This wheel runs on the inside of a robot's rubber track. Two share an axle, one on each side of the track's guide lugs.

From the track's middle plane, your inner face seats at 30 mm on a spacer 38 mm across. A cap 44 mm across clamps your outer face at 66 mm. The axle is 20 mm in diameter and turns with you; its bearings are elsewhere. The running diameter is 210 mm.

At rest a wheel carries about 235 N, and a hard knock brings 3 kN. Track speed reaches 5 m/s, through grit, mud and water. The robot is over its weight target, so save what you can. It takes eight wheels, which makes 240 a year.

Rubber on one side and grit all round call for a tough, light wheel that doesn't corrode. PA6 does that without a tyre or coating. The highest local load is at the axle: 3,000 N on 20 × 36 mm is 4.2 MPa, which nylon bears without a metal hub.

At 240 a year I turn it from cast rod and mill pockets into the outer face. They are 20 mm deep and leave a 16 mm web, an 8 mm rim and ten ribs 6 mm wide. The hub stays solid to a 24 mm radius, so the 44 mm cap clamps on full material.

The bore is 20.1 mm, for an easy fit on the axle. The running edges are bevelled, 3 mm on the side next to the guide lugs, so that a lug running off line is steered back.

The part in CadQuery (millimetres):

```python
"""Large wheel."""

import cadquery as cq

LARGE_R = 105
WHEEL_W = 36
WHEEL_RIBS = 10
WHEEL_BEARING = (20, 47, 14)
CAP_R = 22


def wheel_pockets(r):
    pockets = (
        cq.Workplane("XY", origin=(0, 0, WHEEL_W - 20))
        .circle(r - 8)
        .circle(CAP_R + 2)
        .extrude(20)
    )
    rib = cq.Workplane("XY", origin=(0, 0, WHEEL_W - 10)).box(2 * r, 6, 30)
    for i in range(WHEEL_RIBS // 2):
        pockets = pockets.cut(rib.rotate((0, 0, 0), (0, 0, 1), i * 360 / WHEEL_RIBS))
    return pockets.edges("|Z").fillet(4.5)


def make_wheel(r):
    """One of a twin. Z points outward from the inner face, which lies 30 mm from the track's middle plane."""
    bore = WHEEL_BEARING[0] / 2 + 0.05
    return (
        cq.Workplane("XZ")
        .polyline([(bore + 0.5, 0), (r - 3, 0), (r, 3), (r, WHEEL_W - 2), (r - 2, WHEEL_W), (bore, WHEEL_W), (bore, 0.5)])
        .close()
        .revolve(360, (0, 0, 0), (0, 1, 0))
        .cut(wheel_pockets(r))
    )


result = make_wheel(LARGE_R)
```
